A small indoor quadcopter stands on four legs, and each needs a soft end that won't scratch a table or slip on it.

Requirements, with z measured up from the ground in mm:
- The leg ends in a flat face at z 3.8, at least 4.5 across.
- In its middle is a 1.9 hole through a floor 1.2 thick. Above the floor there is a free space 4.6 across and 2.5 high.
- The foot goes in by hand from below, and must stay in when the craft is dragged or dropped.
- A hard landing of 20 N is shared by four feet, so 5 N each.
- 400,000 are needed a year.

The foot must be soft to grip and soft to fit, so one TPE moulding does both and needs no glue. A 2.0 mm stem fills the 1.9 mm hole with a slight squeeze. Above the 1.2 mm floor it widens to a 2.6 mm bead, 0.35 mm a side larger than the hole. The bead tapers toward its tip, so a thumb pushes it through, while its square underside resists being pulled out.

Below the leg the foot is 3.8 mm across and 3.8 mm high, with a half-round end that stands equally well on a leg that leans a little. Its shoulder presses flat on the leg: 5 N over at least 6 mm² of contact is under 1 MPa.

The mould parts through the axis, so that the bead is no undercut.

The part in CadQuery (millimetres):

```python
"""Foot."""

import math

import cadquery as cq

LEAD_IN = 0.3
LEG_Z = 3.8
FOOT_D = 3.8
STEM_D = 2
STEM_L = 1.2
BEAD_D = 2.6

r, stem, neck = FOOT_D / 2, STEM_D / 2, LEG_Z + STEM_L

result = (
    cq.Workplane("XZ")
    .moveTo(0, 0)
    .threePointArc((r * math.sqrt(0.5), r - r * math.sqrt(0.5)), (r, r))
    .lineTo(r, LEG_Z)
    .lineTo(stem, LEG_Z)
    .lineTo(stem, neck)
    .lineTo(BEAD_D / 2, neck)
    .lineTo(BEAD_D / 2, neck + LEAD_IN)
    .lineTo(stem - LEAD_IN, neck + STEM_L)
    .lineTo(0, neck + STEM_L)
    .close()
    .revolve(360, (0, 0, 0), (0, 1, 0))
)
```
